Where a crawler's camera fork rolls on its housing, a lip seal faces the open gap. Design a guard that turns with the fork and keeps grit and jets off that seal.

Measure rearward from the fork's rear face, on the roll axis:
- 0 to 8 mm: a steel flange, 50.08 mm across, fixed to the fork. The guard is held on this.
- 9 to 38 mm: the housing's boss, 42 mm across, standing still, with the seal in its front end.
- At 38 mm: the housing's flat face. Screw heads on it leave a free circle of 84 mm.

The fork turns endlessly at 30 degrees a second. Knocks against the pipe wall are likely. The guard goes on from the rear before the housing is fitted. Three a year.

A deep sleeve over the boss makes dirt travel the whole length of a narrow gap before it reaches the seal. I turn it from 6061-T6 bar, bored from both ends, then anodise and paint it. The 50 mm bore is masked from the paint: a film of 0.05 mm would narrow it by 0.1 mm, more than the whole press fit.

The front 8 mm is bored to 50 mm and pressed on the flange with 0.08 mm of interference. That stretches the bore by 0.16 %, about 110 MPa in aluminium, well within its strength, and needs no screws.

Behind it the bore narrows to 44 mm. The step stops against the flange, and 1 mm is left round the boss. At 37 mm long, the sleeve ends 1 mm short of the housing's face, so it never rubs.

The outside is 68 mm, which clears the screw heads by 8 mm and leaves a 12 mm wall against knocks. A groove 3 mm wide and 1.5 deep runs round it.

CAD program (build123d, mm):

```python
"""Roll collar."""

from build123d import *

LEAD_IN = 0.5
COLLAR_D = 68
COLLAR_L = 37
COLLAR_BORE = 44
COLLAR_GROOVE = (65, 17, 3)
ROLL_FLANGE_D = 50
ROLL_FLANGE_T = 8


def steps(start, *rounds, inside=False, edge=LEAD_IN):
    """The (diameter, z) line of a turned outside or bore from (diameter, end) pairs, with a lead-in on each edge that stands out."""
    line, way, sizes = [], -1 if inside else 1, [None, *(d for d, _ in rounds), None]
    for k, (d, end) in enumerate(rounds):
        before, after = (edge if other is None else max(0, min(edge, way * (d - other) / 4)) for other in (sizes[k], sizes[k + 2]))
        line += [(d - way * 2 * before, start), (d, start + before)] if before else [(d, start)]
        line += [(d, end - after), (d - way * 2 * after, end)] if after else [(d, end)]
        start = end
    return line


def outline(points, plane=Plane.XY):
    with BuildSketch(plane) as sketch:
        with BuildLine():
            Polyline(*points, close=True)
        make_face()
    return sketch.sketch


def half_section(outside, bore=None):
    """The sketch that revolves about Z into a turned piece."""
    bore = bore or [(0, outside[0][1]), (0, outside[-1][1])]
    return outline([(d / 2, z) for d, z in outside + bore[::-1]], Plane.XZ)


def groove(root_d, start, width):
    """Cuts an outside groove round Z."""
    revolve(outline([(root_d / 2, start), (root_d, start), (root_d, start + width), (root_d / 2, start + width)], Plane.XZ), Axis.Z, mode=Mode.SUBTRACT)


COLLAR = steps(0, (COLLAR_D, COLLAR_L)), steps(0, (ROLL_FLANGE_D, ROLL_FLANGE_T), (COLLAR_BORE, COLLAR_L), inside=True)

with BuildPart() as collar:
    revolve(half_section(*COLLAR), Axis.Z)
    groove(*COLLAR_GROOVE)

result = collar.part
```
